A carriage of 1,325 kg runs on a floor track in a foundry. At each end of the track a post must stop it if the limit switches fail.

- The carriage's rubber buffer is 80 in diameter, and its centre is 198 above the post's base.
- Run in at 0.6 m/s it brings 240 J; with 20 mm of squash that peaks near 24 kN, along the track.
- The post stands on a 15 thick foot plate, which is held by four M12 screws at 128 along and 110 across the track, with heads of 18. A key must reach them.
- One post of each pair carries a radio unit on its side: two M4 screws, 126 apart vertically, on a case 142 high over its lugs.
- 40 posts a year.

The load is a push high up on a short cantilever, so I want depth along the track and little else. Box section 100 × 80 × 5 in S235, sawn to length, gives that without any fabrication.

The 100 side lies along the track. At the base the moment is 24 kN × 0.198 m = 4.75 kN m, and with a section modulus of about 46 cm³ the stress is roughly 100 MPa, under half the yield. The section also stands inside the foot's screws, with 5 mm to their heads along the track and 6 mm across.

A height of 241 covers the buffer, whose top edge is at 238. The radio's two M4 threads go straight into the 5 mm wall, at 97 and 223 above the base. Both posts get them, so there is only one piece to make and stock.

The model, in CadQuery:

```python
"""Stop post."""

import cadquery as cq


def grid(xs, ys):
    return [(x, y) for x in xs for y in ys]


TIE_W = 100
TIE_WALL = 5
POST_W = 80
POST_H = 241
ACCESS_Z = 160
ACCESS_SCREWS = grid([0], [-63, 63])


def box_section(w, h, wall, length):
    outer = cq.Workplane("XY").rect(w, h).extrude(length).edges("|Z").fillet(2 * wall)
    inner = (
        cq.Workplane("XY")
        .rect(w - 2 * wall, h - 2 * wall)
        .extrude(length)
        .edges("|Z")
        .fillet(wall)
    )
    return outer.cut(inner)


part = box_section(TIE_W, POST_W, TIE_WALL, POST_H)

screws = (
    cq.Workplane("XZ", origin=(0, POST_W / 2, ACCESS_Z))
    .pushPoints(ACCESS_SCREWS)
    .circle(4 / 2)
    .extrude(TIE_WALL)
)

result = part.cut(screws)
```
